Please draw the loose gear that carries drive along the arm of a pool cleaner. Two sit in line on each side, and I want one part for all four places: 80,000 a year.

Teeth are module 1.5, 20°, with 0.3 mm backlash. Along one line, the track wheel's 24-tooth ring, the first gear, the second gear and the motor's 15-tooth pinion stand 58.5, 81 and 51.75 mm apart.

Each gear turns on a fixed stainless sleeve, 12 mm across and 10 mm long. With the sleeve's inner end as zero, where the housing stops the gear, mating teeth are in reach from 2 to 10 mm and a 15 mm washer retains the gear at 10.3 mm. The housing leaves 44 mm of radius. The pinion delivers 125 N at its pitch line in normal running and 200 N at cut-off, in either direction. Speed is 19 rpm, in pool water and sand without grease.

The 81 mm between two equal gears fixes 54 teeth, and that number fits the other two distances as well.

With 8 mm of face the tooth root sees 200 / (8 × 1.5 × 0.41) = 41 MPa at cut-off and 25 MPa in normal running. Moulded acetal carries that and runs on stainless with only water between. Both meshes push the same way, so the sleeve takes up to 400 N, or 400 / (12 × 9.8) = 3.4 MPa, at a crawl.

The hub is therefore 9.8 mm long, longer than the teeth, and leaves 0.5 mm of end play. Its bore is 12.2 mm where two core pins meet and opens slightly toward both ends.

A solid disc would sink and warp, so a 2.5 mm web in mid-width joins the hub to a rim 2.8 mm thick under the roots. Six 15 mm holes lighten it and let sand pass.

CAD program (CadQuery, mm):

```python
"""Idler gear. z = 0 is the inner end of its hub, drawn 0.2 mm outward of the sleeve's inner end; z points outward, to the washer."""

import math
import cadquery as cq

WALL = 2.5  # the web's thickness
DRAFT = math.tan(math.radians(0.6))
MODULE, PRESSURE_ANGLE, BACKLASH, GEAR_W, ROOT_FILLET = 1.5, 20, 0.3, 8, 0.45
IDLER_TEETH = 54
OUTER_GEARS_X = 140.5
SLEEVE_D = 12
SLEEVE_PLAY = 0.2
IDLER_X, IDLER_HUB = 138.7, 17.5


def turned(*points):
    """A solid of revolution about z, from the (radius, z) points of its profile."""
    return cq.Workplane("XZ").polyline(points).close().revolve(360, (0, 0), (0, 1))


def lead_in(d, mouth, way, size=0.5):
    """A chamfer at the mouth of a bore that runs from there along way (1 or -1)."""
    end = mouth + way * size
    return turned((0, mouth), (d / 2 + size, mouth), (d / 2, end), (0, end))


def running_bore(d, start, end):
    """A bore that two pins form, d across where they meet."""
    middle, wide = (start + end) / 2, d / 2 + DRAFT * abs(end - start) / 2
    return turned((0, start), (wide, start), (d / 2, middle), (wide, end), (0, end))


def polar(radius, degrees):
    return radius * math.cos(math.radians(degrees)), radius * math.sin(math.radians(degrees))


def involute(teeth, z):
    """The outline of a spur gear at the height z, with a tooth on +x and rounded roots."""
    pitch_r = MODULE * teeth / 2
    base_r, tip_r, root_r = pitch_r * math.cos(math.radians(PRESSURE_ANGLE)), pitch_r + MODULE, pitch_r - 1.25 * MODULE
    foot_r, fillet_turn = root_r + ROOT_FILLET, math.degrees(ROOT_FILLET / root_r)
    flank_r = pitch_r + 0.1 * MODULE

    def unwound(r):
        a = math.acos(min(base_r / r, 1))
        return math.tan(a) - a

    def half(r):
        return math.degrees((math.pi * MODULE / 2 - BACKLASH / 2) / (2 * pitch_r) + unwound(pitch_r) - unwound(r))

    def at(r, side, k, past=0):
        return polar(r, k * 360 / teeth + side * (half(r) + past * fillet_turn))

    outline = cq.Workplane("XY", origin=(0, 0, z)).moveTo(*at(root_r, 1, -1, past=1))
    for k in range(teeth):
        outline = (
            outline.lineTo(*at(root_r, -1, k, past=1))
            .threePointArc(at(root_r + 0.3 * ROOT_FILLET, -1, k, past=0.3), at(foot_r, -1, k))
            .threePointArc(at(flank_r, -1, k), at(tip_r, -1, k))
            .lineTo(*at(tip_r, 1, k))
            .threePointArc(at(flank_r, 1, k), at(foot_r, 1, k))
            .threePointArc(at(root_r + 0.3 * ROOT_FILLET, 1, k, past=0.3), at(root_r, 1, k, past=1))
        )
    return outline.close()


top, rim = OUTER_GEARS_X + GEAR_W - IDLER_X, MODULE * (IDLER_TEETH / 2 - 1.25) - 2.8
recess = (GEAR_W - WALL) / 2
hub_r, hub_root = IDLER_HUB / 2, top - GEAR_W / 2

hub = turned(
    (0, 0),
    (hub_r, 0),
    (hub_r + DRAFT * hub_root, hub_root),
    (hub_r, hub_root),
    (hub_r, top),
    (0, top),
)

gear = (
    involute(IDLER_TEETH, top - GEAR_W)
    .extrude(GEAR_W)
    .cut(cq.Workplane("XY", origin=(0, 0, top - GEAR_W)).circle(rim).extrude(recess))
    .cut(cq.Workplane("XY", origin=(0, 0, top)).circle(rim).extrude(-recess))
    .union(hub)
    .cut(cq.Workplane("XY").polarArray(23, 0, 360, 6).circle(15 / 2).extrude(top))
    .cut(running_bore(SLEEVE_D + SLEEVE_PLAY, 0, top))
    .cut(lead_in(SLEEVE_D + SLEEVE_PLAY, 0, 1))
)

result = gear
```
